A dispenser's spout tube is held by a slit ferrule, which this nut must drive into a cone in the valve body. Distances run outward from the valve body's front face: an M12 x 1 outer thread reaches to 12 mm, the ferrule ends in a collar 10.6 mm across from 14.5 to 16.5 mm that has to move 0.6 to 1.2 mm inward, and beyond it a 9 mm sleeve runs on through the nut. Liquid pressure pushes the tube outward with no more than 4 N, a lever swings past 11.5 mm above the axis, users undo the joint with an ordinary spanner, and the maker needs 10,000 a year for use at 15 to 40 °C.

The nut starts 1.5 mm from the valve's face, so after the full 1.2 mm of drive it still has 0.3 mm to go. The ferrule tightens, not the nut's end.

Its M12 x 1 thread is 11.5 mm long, of which 10.5 mm engages at the start. The bore then narrows to about 10.8 mm round the collar and ends in a lip 2.5 mm thick. The lip's 9.3 mm hole passes the sleeve, and its inner face pushes on the collar.

Outside is a hexagon of 15.0 mm across flats at its wide end, which the draft narrows to 14.7 mm at the front. It leaves at least 1.4 mm of wall over the thread. A 15 mm spanner may open to only about 15.05 mm, and such a one would not go on if the draft were added at the wide end, which would then measure 15.3 mm. So 15.0 mm is also the upper limit for the moulded nut. The corners are rounded to 8.3 mm radius, well below the lever, and the front slopes in towards the sleeve.

Tightening loads the nut far more than the liquid's 4 N. At 0.5 N·m on the spanner the thread pulls with about 0.5 / (0.2 × 0.012) = 210 N, or some 10 MPa on the 20 mm² where the lip meets the collar. PP yields at about 30 MPa, so it is strong enough at that torque, but three times as much would crush it. On a spanner 150 mm long that takes only 10 N, so the instructions must tell users to tighten the nut with their fingers and keep the spanner for undoing it. The nut is moulded with its thread on an unscrewing core.

CAD program (OpenSCAD, mm):

```openscad
// Tube nut. z = 0 is its end next to the valve, 1.5 mm from the valve body's front face; z runs outward.
// FERRULE_X and TUBE_NUT_X count from the pump's axis, 75 mm behind that face.

$fn = 96;

DRAFT = 0.5;
PORT_D = 12;
FERRULE_X = 84;
FERRULE_R = 5.3;
FERRULE_H = 7.5;
TUBE_NUT_X = 76.5;
TUBE_NUT_H = 17.5;
TUBE_NUT_HEX = 15;
SUPPORT_D = 9;

lip = FERRULE_X + FERRULE_H - TUBE_NUT_X;
hex_flat = TUBE_NUT_HEX / 2; // centre to flat, at the base, its widest: a 15 mm spanner must pass it

// Arc of radius r that rounds the corner p between a and b, counterclockwise
function rounded(a, p, b, r, steps = 16) =
    let (
        a0 = atan2(p.y - a.y, p.x - a.x) - 90,
        a1 = atan2(b.y - p.y, b.x - p.x) - 90,
        mid = (a0 + a1) / 2,
        c = p - r / cos((a1 - a0) / 2) * [cos(mid), sin(mid)]
    )
    [for (i = [0:steps]) let (t = a0 + (a1 - a0) * i / steps) c + r * [cos(t), sin(t)]];

module section() {
    base = [8.3, 0];
    shoulder = [8.15, TUBE_NUT_H - 3];
    top = [5.7, TUBE_NUT_H];
    polygon(concat(
        [[PORT_D / 2, 0], base],
        rounded(base, shoulder, top, 5),
        [
            top,
            [SUPPORT_D / 2 + 0.15, TUBE_NUT_H],
            [SUPPORT_D / 2 + 0.15, lip],
            [FERRULE_R + 0.1, lip],
            [FERRULE_R + 0.15, lip - 3],
            [PORT_D / 2, lip - 3.5]
        ]
    ));
}

module hex() {
    linear_extrude(TUBE_NUT_H, scale = 1 - TUBE_NUT_H * tan(DRAFT) / hex_flat)
        circle(r = hex_flat / cos(30), $fn = 6);
}

intersection() {
    rotate_extrude() section();
    hex();
}
```
